- Purpose: hold an airspeed probe straight ahead in the nose of a foam drone, and finish the nose round it.
- Datum: the fuselage's blunt front face, on the probe's axis; distances run aft.
- Probe: 4 mm tube, from 30 mm ahead of the face to 27 mm behind it, glued in.
- Fuselage: the face is 18.6 mm wide and 17.3 mm high. A 7.3 mm hole runs back from it for 20 mm into the equipment bay, where hoses join the probe. The fuselage is two foam halves, glued together along the hole; the bush, with the probe in it, is laid in one half before the other closes.
- Yearly need: 3,000.
- Surroundings: full sun, grass and nose-first knocks in student hands; air loads are negligible.

The nose takes sun and knocks, so I choose ASA, which weathers well without paint, and injection mould it.

A stem 7.2 mm across fills the full 20 mm of the foam hole, which gives the probe a long, straight guide and plenty of glue area. Its bore starts at 4.1 mm and widens to about 4.5 mm at the rear, while the outside narrows by 0.4 mm. That is the draft of 0.6° a side, and it leaves a wall of at least 1.1 mm up to the rear chamfer, which keeps a sharp edge off the foam as the stem is laid in.

In front, a rounded flange of 8.65 mm radius covers nearly all of the blunt face and fairs it toward the probe over 3.5 mm. It also spreads a knock over the foam instead of driving the stem inward. A recess 2.5 mm deep round the probe cores out the flange's middle, but alone it would leave a ring about 3 mm thick outside it, twice the stem's wall of 1.5 mm, and likely to sink or hold voids. So a ring groove in the flange's rear face, 1.5 mm deep between radii of 5.5 and 6.7 mm, cores it from behind as well and leaves it no thicker than about 2 mm anywhere. The groove costs a quarter of the flange's bearing on the foam; about 147 mm² remain to take a knock.

CAD program (CadQuery, mm):

```python
"""Pitot bush."""

import math
import cadquery as cq

FIT = 0.1  # room round a piece that is glued in
LEAD_IN = 0.3  # chamfer on the stem's rear edge
DEEP_TAPER = 0.6
POD_ROWS = [
    (-183, 9.3, 28, 10.7, 19.5, 2, 2.3), (-178, 13, 32, 8.3, 20, 2.1, 2.6), (-168, 18.5, 38, 5.5, 21, 2.2, 2.8),
    (-150, 25.5, 46.3, 2.7, 23, 2.4, 3), (-125, 32.7, 53, 0.6, 26, 2.5, 3.2), (-100, 37.5, 57.5, 0, 29, 2.5, 3.6),
    (-70, 39.4, 61.2, 0, 32, 2.5, 4), (-35, 38.8, 63, 0, 35, 2.6, 4.2), (0, 37.8, 63, 0, 37, 3, 4.4),
    (40, 36.2, 63, 0.5, 39, 3.2, 4.4), (80, 33.2, 62.7, 6.5, 42, 2.8, 4), (115, 29.8, 61.2, 16.5, 44, 2.6, 3.4),
    (140, 25.7, 59, 25.5, 45.5, 2.5, 2.9), (160, 16.5, 56.5, 33, 46.5, 2.3, 2.4),
    (171, 9.5, 55.5, 37.3, 46.5, 2, 2)]  # sections of the fuselage, and below of its bay: y from the wing's leading edge, half width, top, bottom, then shape; the bush's own y starts at the front face
BAY_ROWS = [
    (-163, 13, 30, 10.5, 21, 3, 2.8), (-150, 19.5, 36, 7.8, 23, 3, 3), (-125, 27, 42, 5.6, 25, 3.5, 3.2),
    (-100, 31.8, 45, 5, 27, 4, 3.6), (-70, 33.7, 45, 5, 28, 4, 4), (-35, 33, 44, 5, 28, 4, 4.2), (0, 32, 42, 5, 27, 4, 4.4),
    (40, 30, 41.5, 5.5, 27, 4, 4.4), (80, 26.5, 41, 11.7, 29, 4, 4), (104, 23.5, 41, 18.5, 31, 4, 3.6)]
NOSE_Y = POD_ROWS[0][0]
PITOT_D = 4
BUSH_D = 7.2
BUSH_NOSE = 3.5
GROOVE_R, GROOVE_DEPTH = (5.5, 6.7), 1.5  # cores out the flange from its rear face

rim, length = (POD_ROWS[0][2] - POD_ROWS[0][3]) / 2, BAY_ROWS[0][0] - NOSE_Y
bore, lean = (PITOT_D + FIT) / 2, length * math.tan(math.radians(DEEP_TAPER))
(inner, outer), groove_lean = GROOVE_R, GROOVE_DEPTH * math.tan(math.radians(DEEP_TAPER))
bush = (
    cq.Workplane("XY")  # radius, y
    .moveTo(bore + lean, length)
    .lineTo(BUSH_D / 2 - lean - LEAD_IN, length)
    .lineTo(BUSH_D / 2 - lean, length - LEAD_IN)
    .lineTo(BUSH_D / 2, 0)
    .lineTo(inner, 0)
    .lineTo(inner + groove_lean, -GROOVE_DEPTH)
    .lineTo(outer - groove_lean, -GROOVE_DEPTH)
    .lineTo(outer, 0)
    .lineTo(rim, 0)
    .spline([(rim - 1.2, -0.6 * BUSH_NOSE), (rim - 3, -BUSH_NOSE)], includeCurrent=True)
    .lineTo(4.7, -BUSH_NOSE)
    .lineTo(4.3, -1)
    .lineTo(bore, -1)
    .close()
    .revolve(360, (0, 0, 0), (0, 1, 0))
)

result = bush
```
